- Rotating body of a gripper. It carries the jaw, turns endlessly, and is the cylinder for the jaw's piston.
- Datum: its rear face, z forward.
- Rear: a bearing of 80 bore from z = 0 to 8, then a shaft seal of 85 bore from z = 15 to 21. The fixed housing ends at z = 21.
- A coupling on the rear face brings 190 N·m through two 8 mm dowels, with four M5 screws, all on a 25 mm radius.
- Oil arrives through two 8 mm spigots, 7 long, at 6.5 mm either side of the axis, at 207 bar. What the jaw's lock valve shuts in can reach 230 bar, where its reliefs open.
- Piston: 57 across, 14 long, 13.5 stroke. A gland takes up the bore's first 6.5 mm: it fills the front 4 mm, and is 53 across behind that, so that oil gets past.
- Front: the jaw head, 110 across, on ten M6 screws at 48 mm radius, at z = 50. Oil pushes it off with up to 110 kN.
- Two a year.

Length decides the layout, because every millimetre here puts the payload further from the wrist. Gland, piston and stroke add up to 34 mm, which leaves a 16 mm floor in a 50 mm body. As a plain disc that floor bends with at most about 90 MPa, before the oil ways.

The body is turned and bored from titanium grade 2. It steps from 80 for the bearing to 85 for the seal, then to a 110 mm flange that clears the fixed housing by 1 mm. The seal can only go on over the 85 mm corner at z = 8, which could cut its lip if it were sharp. That corner has a 0.8 mm chamfer, polished smooth; it ends 0.2 mm short of the plug's hole, which a 1 mm chamfer would touch, and leaves the bearing a shoulder 1.7 mm high. The chamfer alone isn't enough: it starts at 83.4 across, and a lip for 85 should be led on from about 80.5, which would leave the bearing a shoulder of only 0.25 mm. So the seal must go on over a thin tapered sleeve that covers the corner and the plug's hole at z = 9 to 14. The sleeve is drawn off to the rear before the bearing goes in.

One spigot's hole runs straight through the floor to push the piston out. The other stops short and meets a cross hole. From there a 4 mm way runs forward through the wall, and a slot at the front lets oil in on the rod's side. The cross hole's outer end is tapped M5 for a plug.

An O-ring groove of 74 bore seals the head outside that slot. The ten M6 threads are 14 mm deep, for 11 kN each.

CAD program (CadQuery, mm):

```python
"""Nose. Turns with the hand, and is the cylinder of the jaw."""

from math import cos, hypot, radians, sin, tan
import cadquery as cq

TIGHT = 0.03
PITCH = {2.5: 0.45, 3: 0.5, 4: 0.7, 5: 0.8, 6: 1, 8: 1.25, 10: 1.5, 12: 1.75, 14: 1.5, 16: 1.5}
TAP_DRILL = {2.5: 2.05, 3: 2.5, 4: 3.3, 5: 4.2, 6: 5, 8: 6.8, 10: 8.5, 12: 10.2, 14: 12.5, 16: 14.5}
HOUSING_L = 65
ROLL_BORE = 80
ROLL_W = 8
ROLL_SEAT = 44
COUPLING_SCREW_R = 25
COUPLING_DOWEL = (8, 16)  # two carry the roll's torque from the coupling to the nose
UNION_D = 8
UNION_Y = 6.5
NOSE_CROSS_Z = 11.5
NOSE_D = 110
NOSE_L = 50
NOSE_SEAL = 85
NOSE_SCREW_R = 48
NOSE_SCREW_ANGLES = [a + b for a in (0, 180) for b in (-60, -30, 0, 30, 60)]
PISTON_D = 57
PISTON_L = 14
JAW_FEED_R = 34
JAW_GLAND_T = 6.5
JAW_LEVER = 18
JAW_OPEN = 39
JAW_SHUT = -5
JAW_MID = (JAW_OPEN + JAW_SHUT) / 2
JAW_STROKE = 2 * JAW_LEVER * sin(radians(JAW_OPEN - JAW_MID))


def polar(r, angle):
    return (r * cos(radians(angle)), r * sin(radians(angle)))


def ring(r, count, start=0):
    return [polar(r, start + 360 * k / count) for k in range(count)]


def tap(work, points, d, depth):
    """Blind threads, with room for the tap below them."""
    work = work.pushPoints(points).hole(d, depth)
    return work.pushPoints(points).hole(TAP_DRILL[d], depth + 2 * PITCH[d])


def point_length(d, angle):
    """Length of the cone at the end of a blind hole."""
    return d / 2 / tan(radians(angle / 2))


def eased(corners):
    """A turned outline (r, z); a third number chamfers that corner."""
    out = []
    for before, corner, after in zip([corners[-1], *corners], corners, [*corners[1:], corners[0]]):
        if len(corner) == 2:
            out.append(corner)
            continue
        for other in (before, after):
            share = corner[2] / hypot(other[0] - corner[0], other[1] - corner[1])
            out.append((corner[0] + (other[0] - corner[0]) * share, corner[1] + (other[1] - corner[1]) * share))
    return out


def turned(corners, y=0):
    """A solid turned about the upright axis at y, from its outline (r, z)."""
    return cq.Workplane("XZ", origin=(0, y, 0)).polyline(corners).close().revolve(360, (0, 0), (0, 1))


def groove(cord):
    """Width and depth of the groove for an O-ring of this cord."""
    return {3: (4, 2.4), 2.5: (3.15, 2)}[cord]


NOSE_SCREWS = [polar(NOSE_SCREW_R, a) for a in NOSE_SCREW_ANGLES]
COUPLING_DOWELS = ring(COUPLING_SCREW_R, 2)
NOSE_FLOOR, NOSE_FLANGE = NOSE_L - JAW_GLAND_T - PISTON_L - JAW_STROKE, HOUSING_L - ROLL_SEAT + 1
# The corner that the seal's lip passes is chamfered, short of the plug's hole, and polished
NOSE = [(0, 0), (ROLL_BORE / 2, 0, 0.5), (ROLL_BORE / 2, ROLL_W), (NOSE_SEAL / 2, ROLL_W, 0.8), (NOSE_SEAL / 2, NOSE_FLANGE), (NOSE_D / 2, NOSE_FLANGE, 1), (NOSE_D / 2, NOSE_L, 0.5),
        (PISTON_D / 2, NOSE_L, 1), (PISTON_D / 2, NOSE_FLOOR), (0, NOSE_FLOOR)]
HEAD_RING = 74  # bore of the O-ring under the jaw head

top = cq.Workplane("XY", origin=(0, 0, NOSE_L))
back = cq.Workplane(cq.Plane((0, 0, 0), (1, 0, 0), (0, 0, -1)))

nose = turned(eased(NOSE))
nose = tap(nose.copyWorkplane(top), NOSE_SCREWS, 6, 14)
nose = tap(nose.copyWorkplane(back), ring(COUPLING_SCREW_R, 4, 45), 5, 10)
nose = nose.pushPoints(COUPLING_DOWELS).hole(COUPLING_DOWEL[0] - TIGHT, COUPLING_DOWEL[1] / 2 + 1)

# Unions: to open, and to close
union_mouth = [(0, 0), (UNION_D / 2 + 0.8, 0), (UNION_D / 2, 0.8)]
to_open = turned([*union_mouth, (UNION_D / 2, NOSE_FLOOR), (0, NOSE_FLOOR)], -UNION_Y)
close_d, close_depth = UNION_D - 0.2, NOSE_CROSS_Z - 0.4
to_close = turned(
    [
        *union_mouth,
        (UNION_D / 2, NOSE_CROSS_Z - 1),
        (close_d / 2, NOSE_CROSS_Z - 1),
        (close_d / 2, close_depth),
        (0, close_depth + point_length(close_d, 140)),
    ],
    UNION_Y,
)
nose = nose.cut(to_open).cut(to_close)

# Oil to the rod's side
cross_hole = (
    cq.Workplane("YZ", origin=(0, 0, NOSE_CROSS_Z))
    .polyline([
        (NOSE_SEAL / 2, 0),
        (NOSE_SEAL / 2, 5 / 2),
        (NOSE_SEAL / 2 - 7.5, 5 / 2),
        (NOSE_SEAL / 2 - 7.5, TAP_DRILL[5] / 2),
        (UNION_Y, TAP_DRILL[5] / 2),
        (UNION_Y - point_length(TAP_DRILL[5], 118), 0),
    ])
    .close()
    .revolve(360, (0, 0), (1, 0))
)
groove_w, groove_depth = groove(3)
nose = (
    nose.cut(cross_hole)
    .copyWorkplane(top)
    .pushPoints([(0, JAW_FEED_R)])
    .hole(4, NOSE_L - NOSE_CROSS_Z)
    .pushPoints([(0, JAW_FEED_R - 3)])
    .slot2D(6 + 4, 4, 90)
    .cutBlind(-JAW_GLAND_T)
    .pushPoints([(0, 0)])
    .circle(HEAD_RING / 2 + groove_w)
    .pushPoints([(0, 0)])
    .circle(HEAD_RING / 2)
    .cutBlind(-groove_depth)
)

result = nose
```
